- Turning core of a cam lock: takes the key, carries the locking wafers, drives the cam.
- Datum: door's front face on the axis, rearward positive.
- Housing: bore 12.2 mm at −0.8, narrowing 0.5° a side, thrust floor there; rear face +18.0.
- Cap: 0.4 mm sheet, 14.1 mm across, face at −3.3, with a dish 6 mm wide and 1.1 mm deep and a 2.6 × 9.0 mm key slot, crimped on.
- Seven brass plates, 5.2 × 0.8 mm, radius 5.9: six from +0.7 at 2.1 mm pitch, one at +13.8. They spring out 1.1 mm, down and up in turn. Their side fingers, 1.0–2.2 mm above middle, reach 4.4 mm, over 1.5 × 5 mm springs.
- Key: 8.7 × 2.2 mm, tip at +14.1, rebated 0.6 mm deep in opposite corners from 1.8 mm off centre.
- Collar, +18.3 to +23, then a 2 mm cam with a 7.0 mm square hole. M4 × 8 screw, 0.9 mm washer.
- 3 N m; 100 N rearward on the cam, 27.5 mm off the axis; 200,000 a year.

Seven slots with spring pockets would be slow to cut, so the plug is a zinc die casting. Slots and pockets lie along the die's pull, and a slide forms the keyway.

- **Slots:** 5.4 × 1.0 mm, 0.2 mm larger than the plates. A lug staked over each finger keeps plate and spring in place, also outside the housing.
- **Keyway:** 2.6 × 8.9 mm. Wards in two opposite corners match the key's rebates, and their sloping fronts steer its point to the middle.
- **Shaft:** 12 mm at the front, tapered like the bore, with 0.2 mm of play.
- **Drive:** a 7 mm square with 1 mm corners. It ends at +24.7, 0.3 mm short of the cam's back, so the screw clamps the cam and not the square.
- **Screw hole:** drilled 9 mm deep and tapped M4. It stops 0.4 mm short of the keyway, and the screw gets 6.8 mm of engagement.

The head's thrust ledge is narrow, 0.35 mm.

The part in FreeCAD (millimetres):

```python
"""Plug."""

import FreeCAD as App
import Part
from FreeCAD import Vector
from math import acos, cos, pi, radians, sin, sqrt, tan

DRAFT = 0.5
SLOPE = tan(radians(DRAFT))
BODY_L = 18
SEAT_Z = -0.8  # floor of the counterbore
PLUG_D, PLAY, END_PLAY = 12, 0.2, 0.3  # runs in grease
KEYWAY_W, KEYWAY_H, KEYWAY_R = 2.6, 8.9, 0.25
WARD_H, WARD_Y, WARD_RAMP_L = 0.6, 2, 2.8
SLOT_W, SLOT_T = 5.4, 1  # wafer slots
POCKET_D, POCKET_X = 1.8, 3.5  # spring pockets
STAKE_X, STAKE_H = 4, 0.4  # a lug staked over each wafer's finger
SQUARE = 7
SQUARE_R = 1
SCREW_D, TAP_DRILL, TAP_DEPTH, DRILL_DEPTH = 4, 3.3, 7.9, 9  # M4
CAP_D, CAP_T, CAP_R, FACE_Z = 14.1, 0.4, 1.1, -3.3
DISH_D, DISH_DEPTH, DISH_BLEND = 6, 1.1, 0.4
CAP_SLOT_H = 9
CRIMP_Z, CRIMP_L, CRIMP_IN = -1.8, 0.7, 0.2
WAFER_R = 5.9
FINGER_X, FINGER_Y, FINGER_H = 4.4, 1, 1.2
FIRST_Z, WAFER_PITCH, RETAINER_Z, THROW = 0.7, 2.1, 13.8, 1.1
CODE = "ABCBBC"
SPRING_L = 5
CAM_Z = 23
CAM_T = 2
CLAMP_GAP = 0.3  # the square ends short of the cam's back, so that the screw clamps the cam
COLLAR_Z = BODY_L + END_PLAY
PLUG_END = CAM_Z + CAM_T - CLAMP_GAP
KEYWAY_END = RETAINER_Z + SLOT_T / 2
WAFER_Z = [FIRST_Z + i * WAFER_PITCH for i in range(len(CODE))]
STATIONS = [(z, 0 if i % 2 else 180) for i, z in enumerate([*WAFER_Z, RETAINER_Z])]  # sprung down and up in turn

ORIGIN, Y_AXIS, Z_AXIS = Vector(0, 0, 0), Vector(0, 1, 0), Vector(0, 0, 1)


def plug_r(z):
    """The plug tapers with the draft of the bore."""
    return PLUG_D / 2 - (z - SEAT_Z) * SLOPE


def lift(z):
    """How far a spring moves its wafer off centre, until its finger meets the staked lug."""
    return plug_r(z) + THROW - WAFER_R


def arc(x, z, radius, start, end):
    """An arc in the XZ plane, with its angles counted from straight down."""
    points = [
        Vector(x + radius * sin(a), 0, z - radius * cos(a))
        for a in (start, (start + end) / 2, end)
    ]
    return Part.Arc(*points).toShape()


def cap_section(inset):
    """Half the section within the cap's outer skin (inset 0) or inner skin (inset CAP_T), back to the seat."""
    r, z = CAP_D / 2 - inset, FACE_Z + inset
    ball = (DISH_D**2 / 4 + DISH_DEPTH**2) / (2 * DISH_DEPTH)
    ball_z = FACE_Z + DISH_DEPTH - ball
    ball += inset
    blend, corner = CAP_T + DISH_BLEND - inset, CAP_R - inset
    angle = acos((z + blend - ball_z) / (ball + blend))
    blend_x = (ball + blend) * sin(angle)
    back = Part.makePolygon([
        Vector(r, 0, z + corner), Vector(r, 0, CRIMP_Z), Vector(r - CRIMP_IN, 0, CRIMP_Z + CRIMP_L),
        Vector(r - CRIMP_IN, 0, SEAT_Z), Vector(0, 0, SEAT_Z), Vector(0, 0, ball_z + ball),
    ])
    return Part.Face(Part.Wire([
        arc(0, ball_z, ball, pi, pi - angle),
        arc(blend_x, z + blend, blend, -angle, 0),
        Part.makeLine(Vector(blend_x, 0, z), Vector(r - corner, 0, z)),
        arc(r - corner, z + corner, corner, 0, pi / 2),
        *back.Edges,
    ]))


def rounded_rect(width, height, radius, z):
    """A rectangle with round corners, centred on the axis."""
    x, y = width / 2 - radius, height / 2 - radius
    corners = [
        Part.makeCircle(radius, Vector(cx, cy, z), Z_AXIS, 90 * i, 90 * (i + 1))
        for i, (cx, cy) in enumerate([(x, y), (-x, y), (-x, -y), (x, -y)])
    ]
    edges = []
    for corner, following in zip(corners, corners[1:] + corners[:1]):
        edges += [corner, Part.makeLine(corner.Vertexes[-1].Point, following.Vertexes[0].Point)]
    return Part.Wire(edges)


def drafted_slot(width, height, length):
    """A rectangular cut along +Y that widens with the draft along its length."""
    x, z, more = width / 2, height / 2, length * SLOPE
    return Part.makeWedge(-x, 0, -z, -z - more, -x - more, x, length, z, z + more, x + more)


def make_keyway():
    """A slot with a ward in two opposite corners; their fronts form a funnel that steers the key's point to the middle."""
    mouth, crest = FACE_Z + CAP_T, FACE_Z + CAP_T + WARD_RAMP_L
    sections = []
    for z in (FACE_Z, KEYWAY_END):
        less = 2 * (z - SEAT_Z) * SLOPE
        sections.append(rounded_rect(KEYWAY_W - less, KEYWAY_H - less, KEYWAY_R, z))
    keyway = Part.makeLoft(sections, True, True)
    outline = Part.makePolygon([
        Vector(0, CAP_SLOT_H / 2, mouth), Vector(0, CAP_SLOT_H / 2, BODY_L),
        Vector(0, WARD_Y - BODY_L * SLOPE, BODY_L), Vector(0, WARD_Y, crest),
        Vector(0, CAP_SLOT_H / 2, mouth),
    ])
    ward = Part.Face(outline).extrude(Vector(KEYWAY_W, 0, 0))
    ward = ward.rotated(ORIGIN, Y_AXIS, -DRAFT).translated(Vector(KEYWAY_W / 2 - WARD_H, 0, 0))
    for turn in (0, 180):
        keyway = keyway.cut(ward.rotated(ORIGIN, Z_AXIS, turn))
    return keyway


def pocket_outline(y, z, grow):
    """A round pocket with a flat-sided opening towards the wafer's slot, grown all round."""
    r, h = POCKET_D / 2 + grow, SLOT_T / 2 + grow
    neck, left = POCKET_X - sqrt(r**2 - h**2), POCKET_X - POCKET_D * 0.7 - grow
    top, bottom = Vector(neck, y, z + h), Vector(neck, y, z - h)
    opening = Part.makePolygon([bottom, Vector(left, y, z - h), Vector(left, y, z + h), top])
    return Part.Wire([Part.Arc(top, Vector(POCKET_X + r, y, z), bottom).toShape(), *opening.Edges])


def make_pocket(z, turn, staked=False):
    """The blind pocket of one spring, open to its wafer's slot, and the way of the wafer's finger."""
    y = FINGER_Y + lift(z) - SPRING_L
    pocket = Part.makeLoft([pocket_outline(y, z, 0), pocket_outline(y + PLUG_D, z, PLUG_D * SLOPE)], True)

    finger_end = FINGER_X + PLAY
    finger_way = drafted_slot(finger_end - POCKET_X, SLOT_T, PLUG_D / 2)
    pocket = pocket.fuse(
        finger_way.translated(Vector((POCKET_X + finger_end) / 2, FINGER_Y - lift(z) - PLAY, z))
    )
    if staked:
        lug = Part.makeBox(
            POCKET_D, STAKE_H, POCKET_D,
            Vector(STAKE_X, FINGER_Y + FINGER_H + lift(z), z - POCKET_D / 2),
        )
        pocket = pocket.cut(lug)
    return pocket.rotated(ORIGIN, Z_AXIS, turn)


tapped = True
staked = True

head = cap_section(CAP_T).revolve(ORIGIN, Z_AXIS, 360)
body = Part.makeCone(plug_r(SEAT_Z), plug_r(COLLAR_Z), COLLAR_Z - SEAT_Z, Vector(0, 0, SEAT_Z))
less = (PLUG_END - COLLAR_Z) * SLOPE
square = Part.makeLoft([
    rounded_rect(SQUARE, SQUARE, SQUARE_R, COLLAR_Z),
    rounded_rect(SQUARE - 2 * less, SQUARE - 2 * less, SQUARE_R - less, PLUG_END),
], True, True)
plug = head.fuse(body).fuse(square).removeSplitter().cut(make_keyway())

# wafer slots, drafted both ways from the parting
slot = drafted_slot(SLOT_W, SLOT_T, PLUG_D / 2)
for z, _ in STATIONS:
    for turn in (0, 180):
        plug = plug.cut(slot.rotated(ORIGIN, Z_AXIS, turn).translated(Vector(0, 0, z)))

for z, turn in STATIONS:
    plug = plug.cut(make_pocket(z, turn, staked))

if tapped:
    r, z = TAP_DRILL / 2, PLUG_END - DRILL_DEPTH
    tip = r / tan(radians(59))
    drill = Part.makeCylinder(r, DRILL_DEPTH, Vector(0, 0, z)).fuse(
        Part.makeCone(0, r, tip, Vector(0, 0, z - tip))
    )
    thread = Part.makeCylinder(SCREW_D / 2, TAP_DEPTH, Vector(0, 0, PLUG_END - TAP_DEPTH))
    plug = plug.cut(drill).cut(thread)

result = plug.removeSplitter()
Part.show(result)
```
